This plate carries four polishing heads over a platen. 40 a year; dry, indoors. Datum: platen axis, x right, y rearward, z = 0 at the underside.

- Joins two frame cheeks (inner faces at x = ±347.7) and a bulkhead at y = 479.9.
- Heads at (±180, ±180). Each has a 292 flange on top, five M12 on a 266 circle (one farthest from the platen's axis), and below it a 169.96 pilot 26 long, then a 4 mm taper to a 168 barrel.
- Each head pushes up with 1.9 kN and sideways with 950 N, 344 below the underside.
- Middle: two 12.7 tubes at x = ±12; their flange takes M6 at (0, ±30).
- A 16 mm sensor passes at (0, -250), clamped by a nut on top and one under the ceiling sheet, both 19 across flats. 4 mm leads pass at (±27, -374) and (±120, -345).
- Nose panel, inner face at y = -403.1, flanks running back from x = ±212 to (±375, -275): M5 at x = ±150, z = 16.
- Ceiling sheet below: M5 at (0, ±370), (±320, 0), (±320, 440).
- Line clips on top: M5 at (-190, 342), (-190, 382), (±20, 265), (±286, 0), (0, -286), (-200, -7), (-319, 390).

The four heads must stand square to the platen, so the plate is welded into the frame first. Its top is faced and its four 170 mm seats are bored only after the frame has been stress relieved. S235 plate welds well and is plasma cut to outline.

It is 31.75 mm thick. That holds the whole pilot and its taper, 30 mm together, so the painted barrel hangs clear below. It also gives the M12 screws a full thread.

The worst section runs through two bores and keeps about 543 mm of width. Two heads push up with 3.8 kN, 168 mm from the cheek, which makes 638 N·m and about 7 MPa even with free ends. The side loads add less than that.

The front tapers to 410 mm to follow the nose. A 46 mm hole passes both tubes, and 20 mm holes pass the leads. The sensor's hole is only 17 mm: its upper nut is 19 mm across flats, and over a 20 mm hole it would catch only by the tips of its corners. Here it bears all round, 1 mm wide at the flats. Clip and ceiling screws get blind M5 threads, 14 mm deep.

The model, in build123d:

```python
"""Head plate."""

import math
from build123d import *

HALF_W = 375
COLUMN = 478  # front of the sheet that covers the bulkhead
CEILING = 1320
SHEET = 1.9  # all cladding; the inner bend radius is one thickness
SKIN_IN = HALF_W - SHEET
POD_BACK = -405
NOSE_SCREWS = [(-150, 1336), (150, 1336)]
CHEEK = 25.4
CHEEK_IN = SKIN_IN - CHEEK
BULKHEAD_Y = COLUMN + SHEET
HEAD_PLATE_T = 31.75
CEILING_SCREWS = [(0, -370), (-320, 0), (320, 0), (0, 370), (-320, 440), (320, 440)]
SWITCH_LEADS_AT = [(27, -374), (-27, -374), (120, -345), (-120, -345)]
LEAD_WAY = 20
PAD_SENSOR_AT = (0, -250)
PAD_SENSOR_HOLE = 17  # the sensor's upper nut, 19 across flats, bears on its rim
HEAD_CIRCLE, HEAD_ANGLES = 509, (45, 135, 225, 315)
HOUSING_D = 170
HOUSING_SCREW_R = 133
HOUSING_SCREWS = 5
SPOUT_SCREW_R = 30
COMB_PITCH = 15
COMB_SCREW_OUT = 12.5
TWIN_TUBES = (10, 10)
HEAD_COMBS_AT = [(-190, 362), (0, 265)]
OIL_RING_R = 296
OIL_RING_ANGLES = (180, 270, 0)
PLATE_DRAIN_CLIPS_AT = [((-200, 5), -90), ((-331, 390), 0)]
CLIP_SCREW_OUT = 8
CENTRE = [(0, 0)]
UP = (0, 0, 1)
RIGHT = (1, 0, 0)
AFT = (0, 1, 0)


def polar(radius, angle):
    return radius * math.cos(math.radians(angle)), radius * math.sin(math.radians(angle))


def bolt_circle(radius, count, start=0):
    return [polar(radius, start + 360 * k / count) for k in range(count)]


def shifted(points, by):
    return [(u + by[0], v + by[1]) for u, v in points]


def comb_slots(tubes):
    return [(k - (len(tubes) - 1) / 2) * COMB_PITCH for k in range(len(tubes))]


def comb_screws(tubes, middle=(0, 0), angle=0):
    return shifted(bolt_circle(comb_slots(tubes)[-1] + COMB_SCREW_OUT, 2, angle), middle)


def clip_screw(diameter, middle=(0, 0), angle=0):
    """The screw of a P-clip whose tab points that way."""
    return shifted([polar(diameter / 2 + CLIP_SCREW_OUT, angle)], middle)[0]


def outline(points, rounded=(), radius=0):
    """A closed outline as a flat face; the corners whose numbers are listed get the radius."""
    with BuildSketch() as sketch:
        with BuildLine():
            Polyline(*points, close=True)
        make_face()
        if rounded:
            fillet([sketch.vertices().sort_by_distance((*points[k], 0))[0] for k in rounded], radius)
    return sketch.sketch


def prism(sketch, start, end, along="z", mode=Mode.ADD):
    """Extrudes a sketch along an axis. Its own axes are x, y along z; y, z along x; x, z along y."""
    plane, way = {"x": (Plane.YZ.offset(start), RIGHT), "y": (Plane.XZ.offset(-start), AFT), "z": (Plane.XY.offset(start), UP)}[along]
    extrude(plane * sketch, amount=abs(end - start), dir=Vector(way) * math.copysign(1, end - start), mode=mode)


def bosses(places, diameter, start, end, along="z", mode=Mode.ADD):
    with BuildSketch() as sketch:
        with Locations(*places):
            Circle(diameter / 2)
    prism(sketch.sketch, start, end, along, mode)


def holes(places, diameter, start, end, along="z"):
    bosses(places, diameter, start, end, along, Mode.SUBTRACT)


def housing_screws(angle=0):
    """A head's M12 screws, about its own axis; the angle points from there to the platen's axis."""
    return bolt_circle(HOUSING_SCREW_R, HOUSING_SCREWS, angle + 180 / HOUSING_SCREWS)


nose = POD_BACK + SHEET
with BuildPart() as plate:
    prism(outline([(-205, nose), (205, nose), (CHEEK_IN, -290), (CHEEK_IN, BULKHEAD_Y), (-CHEEK_IN, BULKHEAD_Y), (-CHEEK_IN, -290)]), 0, HEAD_PLATE_T)
    for angle in HEAD_ANGLES:
        head = polar(-HEAD_CIRCLE / 2, angle)
        holes([head], HOUSING_D, 0, HEAD_PLATE_T)
        holes(shifted(housing_screws(angle), head), 12, 0, HEAD_PLATE_T)
    holes(CENTRE, 46, 0, HEAD_PLATE_T)
    holes([PAD_SENSOR_AT], PAD_SENSOR_HOLE, 0, HEAD_PLATE_T)
    holes(SWITCH_LEADS_AT, LEAD_WAY, 0, HEAD_PLATE_T)
    holes(bolt_circle(SPOUT_SCREW_R, 2, 90), 6, HEAD_PLATE_T - 14, HEAD_PLATE_T)
    holes([*comb_screws(TWIN_TUBES, HEAD_COMBS_AT[0], 90), *comb_screws(TWIN_TUBES, HEAD_COMBS_AT[1])], 5, HEAD_PLATE_T - 14, HEAD_PLATE_T)
    holes([clip_screw(4, polar(OIL_RING_R, angle), angle + 180) for angle in OIL_RING_ANGLES], 5, HEAD_PLATE_T - 14, HEAD_PLATE_T)
    holes([clip_screw(8, *clip) for clip in PLATE_DRAIN_CLIPS_AT], 5, HEAD_PLATE_T - 14, HEAD_PLATE_T)
    holes(CEILING_SCREWS, 5, 0, 14)
    holes(shifted(NOSE_SCREWS, (0, -CEILING)), 5, nose, nose + 14, "y")

result = plate.part
```
